Between lead-acid blocks and the earthed steel tray that carries them, an insulating layer is wanted, in case a block's shell cracks and weeps electrolyte at up to 216 V. The tray is a channel, 93.6 mm wide inside with 1.2 mm corner radii, walls 60.1 mm high and 573 mm between its end tabs; foam pads already separate the blocks from those tabs. The blocks are 90 mm wide, at most 91, and are lowered in from above, 2 kg each. Rooms reach 40 °C, and 16,000 are needed a year.

Polypropylene resists battery acid and insulates well, and a flame-retardant grade suits a battery case. A film of 0.5 mm takes little room: 92.6 mm stays clear between its sides, so a block of 91 mm still drops in.

The liner is a U that covers the floor and both walls up to the rim, with both ends folded up 40 mm, between tabs and foam, and their corners welded tight. A plain U without ends does not hold a leak: the foam covers only the middle 60 mm of the width and stops 5.6 mm above the liner's floor, and electrolyte runs out under it onto bare steel. At 40 mm the ends stay 4 mm below the pull handle's nuts on the front tabs. Eight blocks of 70 mm leave 4.3 mm at each end for the foam, which is 9 mm thick before it is squeezed, and 6 mm where it presses the film out against the tabs. In a tower the tray lies on its side and a leak can also reach the rim, or pass the ends above their 40 mm, and creep in behind the liner. The liner alone does not stop that, so the tray's designer is asked for an acid-proof insulating coat on the tray's inside, rim and tabs, bare only at the earth contacts: epoxy powder, 0.1 mm thick, with the 93.6 mm kept clear inside it. At 569.6 mm the liner is 3.4 mm shorter than the tray's inside, so that, laid in centrally, it stays clear of the end tabs' bends. On its way down it also passes the nuts, which stand 2 mm in from the tabs and leave 571 mm.

It is cut flat with a steel-rule die and folded hot over a form, on which its four corner seams are then welded. Its outer corner radius of 1.2 mm matches the tray's, so it lies against the steel and blocks sliding down do not catch it.

CAD program (OpenSCAD, mm):

```openscad
/*
Tray liner. Insulates the blocks from the tray.

Drawn on its side: the floor's underside is at X = 58.1 and the open side faces -X; the length runs along Y, from 5.9 to 575.5.
*/

$fn = 96;

WIDTH = 130;
T = 1.2;  // the tray's sheet: thickness
BEND_R = 1.2;  // and inner bend radius
BEND = T + BEND_R;
OUT_X = WIDTH / 2;
IN_X = OUT_X - T;
BAY = 98;
SLIDE = [560, 10, 4.5];
TRAY_W = BAY - 2;
TRAY_Y = [3, 578.4];
TRAY_RIM_X = -2;
LINER_T = 0.5;
TRAY_X = IN_X - SLIDE[2];
TRAY_MID = (TRAY_Y[0] + TRAY_Y[1]) / 2;
LINER_L = TRAY_Y[1] - TRAY_Y[0] - 2 * BEND - 1;
END_H = 40;  // the upturned ends, which hold a leak; they stay below the pull handle's nuts
EPS = 0.01;

x = TRAY_X - T;
z = TRAY_W / 2 - T;

// A rectangle from x0 to x1, with its two corners at x1 rounded
module profile(x0, x1, width, r) {
    hull() {
        translate([x0, -width / 2]) square([x1 - x0 - r, width]);
        for (side = [-1, 1])
            translate([x1 - r, side * (width / 2 - r)]) circle(r);
    }
}

// A block from x0 to x1, with the four edges of its floor at x1 rounded
module block(x0, x1, width, length, r) {
    intersection() {
        rotate([90, 0, 0])
            linear_extrude(length + 2 * EPS, center = true)
                profile(x0, x1, width, r);
        linear_extrude(width + 2 * EPS, center = true)
            profile(x0, x1, length, r);
    }
}

module inside() {
    block(TRAY_RIM_X - EPS, x - LINER_T, 2 * (z - LINER_T), LINER_L - 2 * LINER_T, BEND_R - LINER_T);
}

module above_ends() {
    translate([TRAY_RIM_X - EPS, -LINER_L / 2 - EPS, -(z - LINER_T)])
        cube([x - END_H - TRAY_RIM_X + EPS, LINER_L + 2 * EPS, 2 * (z - LINER_T)]);
}

module liner() {
    translate([0, TRAY_MID, 0])
        difference() {
            block(TRAY_RIM_X, x, 2 * z, LINER_L, BEND_R);
            inside();
            above_ends();
        }
}

liner();
```
